Carbon propellers do not like bolt heads. Design what goes between the six M8 bolts and the outer face of the propeller's boss.

The boss is 92 mm across with a 20 mm bore. The bolts stand on a 60 mm circle about its centre, and a locking washer, 8.7 mm inside and 13.5 mm outside, lies under each head. The part may not reach past the boss's edge, where the blades begin to rise. The bolts that we stock leave 5 to 6 mm for it.

The propeller pulls with up to 1,200 N against these bolts and takes 75 N m, at up to 3,900 rpm. Dry air. The series needs 24 a year.

Six washers alone press on about 500 mm² of laminate. A flat disc 86 mm across, with its holes taken off, spreads the same clamping force over about 5,100 mm², ten times as much. It stays 3 mm inside the boss's edge all round and leaves 6 mm of metal outside the washers.

The stocked bolts allow 5 mm, and I use it, since a thin disc would dish between the bolts. The pull is only 1,200 / 6 = 200 N a bolt; what loads the disc is the tightening. A fully tightened M8 bolt of class 8.8 clamps with about 17 kN. Its washer bears on about 80 mm² outside the 9 mm hole, so the disc takes 17,000 / 80, or about 210 MPa, there. 6061-T6 yields at 240 MPa or more, so it does, though with little to spare, and it adds little mass to the rotor.

The outline and the six 9 mm holes are cut by laser. The 20 mm centre hole is cut small and reamed, so that the disc can be lined up with the boss. Tumbling takes off the burrs before anodising.

The part in CadQuery (millimetres):

```python
"""Propeller plate."""

import cadquery as cq

CLEAR = {3: 3.4, 4: 4.5, 5: 5.5, 6: 6.6, 8: 9, 10: 11}  # ISO 273 clearance holes

HUB_PCD = 60
PROP_SPIGOT = (20, 12)
PROP_PLATE = (86, 5)


def make_prop_plate():
    return (
        cq.Workplane("XY")
        .circle(PROP_PLATE[0] / 2)
        .circle(PROP_SPIGOT[0] / 2)
        .extrude(PROP_PLATE[1])
        .faces(">Z")
        .workplane(origin=(0, 0, PROP_PLATE[1]))
        .polarArray(HUB_PCD / 2, 0, 360, 6)
        .hole(CLEAR[8])
    )


result = make_prop_plate()
```
